The tube that carries a bicycle's steering bearings. Heights are from its lower end face.

- Bearings: one ZS44 headset cup pressed into each end. Cup shank 44.07 mm diameter, 10 mm long. The cup flanges seat 105 mm apart.
- Inside: a steerer of up to 30 mm diameter turns freely.
- Behind: an oval aluminium 6061 beam, 72 mm deep and 46 mm wide, is welded on. Its axis meets the tube's axis at 47.5 mm height and 86 degrees. The joint spans about 13 to 85 mm.
- In front: a 26 mm wide aluminium block is welded on from 29 to 73 mm.
- Load: 565 N upward at the front axle, 140 mm ahead of the lower bearing, with road shocks on top.
- The welded frame is aged as a whole and powder coated. It lives outdoors.
- 30,000 a year.

The cups fix the seats and the beam fixes the material: 6061 tube, welded and aged with the frame.

The tube is 50 mm outside with a 4 mm wall. Each end is bored to 44 mm for a depth of 12 mm, so a 10 mm cup shank never bottoms. That leaves 3 mm of wall round the cups. The 42 mm bore between them clears a 30 mm steerer by 6 mm all round.

The front wheel's load makes 565 × 0.14 = 79 N·m, which the two bearings take as a couple of about 0.75 kN over 105 mm.

The beam's weld begins only about 1 mm above the lower seat. Welding and ageing would pull a finished seat out of round, so the tube is sawn from stock, welded in, and only then faced and bored. The coating is masked from the seats.

CAD program (CadQuery, mm):

```python
"""Head tube. z = 0 lies 5 mm below its lower end face."""

import cadquery as cq

HEAD_D, HEAD_WALL, HEAD_Z, CUP_D, CUP_DEPTH = 50, 4, (5, 110), 44, 12  # ZS44 headset seats

tube = (
    cq.Workplane("XY", origin=(0, 0, HEAD_Z[0]))
    .circle(HEAD_D / 2)
    .circle(HEAD_D / 2 - HEAD_WALL)
    .extrude(HEAD_Z[1] - HEAD_Z[0])
    .faces("<Z").workplane().circle(CUP_D / 2).cutBlind(-CUP_DEPTH)
    .faces(">Z").workplane().circle(CUP_D / 2).cutBlind(-CUP_DEPTH)
)

result = tube
```
